A motor drives a syringe through an upright screw. This bracket holds the screw's lower end and the carriage's lower stop. The datum is the screw's axis, at the height of the two fixing holes.

- Mounting plate: its face is 23.5 mm in front of the axis, 60 mm wide, with holes for M4 screws 24 mm either side.
- The screw's 4 mm journal ends 1 mm below the datum; its 8 mm thread ends 5 mm above.
- Bearing: 9 mm outside, 4 mm wide, upper face 4 mm above the datum. It takes side load only and has no retainer.
- Rubber stop, 8 mm across, glued on 4 mm above the datum, 18 mm aside and 3 mm in front of the axis.
- A stalled carriage presses on the stop with 300 N.
- 200 a year.

The stop, not the bearing, loads this piece. 300 N acts 20.5 mm from the mounting plate: 6.2 N m. The bracket tips about its lower edge, 4 mm below the screws, so together they hold 6,150 / 4 = 1,540 N. The stop is 18 mm aside, so the nearer screw takes 42/48 of it, about 1,350 N. M4 bears that.

This is why the bracket is 8 mm thick. It gives the screws those 4 mm of lever and leaves 2 mm of metal above and below an M4 thread in the edge. The threads are 10 mm deep.

It is a plain block of 6061, 60 x 47 mm, milled and left bare. The axis falls in the middle of its depth. The bearing's seat is 4 mm deep from above and 0.01 mm under size, so the outer ring stays put without a retainer, and a 7.5 mm hole goes on through as a ledge below it. The journal is only a push fit in the bearing, so it can slide as the screw warms.

The model, in CadQuery:

```python
"""Syringe bearing mount. The brief's datum lies at (0, 183, 273) here; front is -Y, and Z points up."""

import cadquery as cq

PITCH = {3: 0.5, 4: 0.7, 5: 0.8, 6: 1.0}  # metric coarse threads
BEARING = {"608": (8, 12.5, 22, 7), "695": (5, 7.6, 13, 4), "684": (4, 5.6, 9, 4)}  # bore, inner ring, outside, width
SNUG = -0.01
LEAD_IN = 0.4
BULKHEAD_Y = (150, 151.5)
DRIVE_W = 60
DRIVE_Y = (BULKHEAD_Y[1], BULKHEAD_Y[1] + 8)
MOUNT_T = 8
MOUNT_D = 47
DRIVE_AXIS_Y = 183
MOUNT_Z = (269, 381)
SYRINGE_BEARING = (0, DRIVE_AXIS_Y, MOUNT_Z[0] + MOUNT_T)
MOUNT_SCREWS = [(-24, 0), (24, 0)]

mount = (
    cq.Workplane("XY", origin=(0, DRIVE_Y[1], MOUNT_Z[0]))
    .box(DRIVE_W, MOUNT_D, MOUNT_T, centered=(True, False, False))
    .edges("|Z")
    .fillet(1)
)

# Tapped holes; a blind one is drilled two and a half pitches deeper.
mount = (
    mount.copyWorkplane(cq.Workplane("XZ", origin=(0, DRIVE_Y[1], MOUNT_Z[0] + MOUNT_T / 2)))
    .pushPoints(MOUNT_SCREWS)
    .hole(4, 10)
    .pushPoints(MOUNT_SCREWS)
    .hole(4 - PITCH[4], 10 + 2.5 * PITCH[4])
)

# Bored bearing seat, with a lead-in
mount = (
    mount.copyWorkplane(cq.Workplane("XY", origin=SYRINGE_BEARING))
    .pushPoints([(0, 0)])
    .cboreHole(7.5, BEARING["684"][2] + SNUG, BEARING["684"][3])
    .faces(">Z")
    .edges("%CIRCLE")
    .edges(cq.selectors.RadiusNthSelector(-1))
    .chamfer(LEAD_IN)
)

result = mount
```
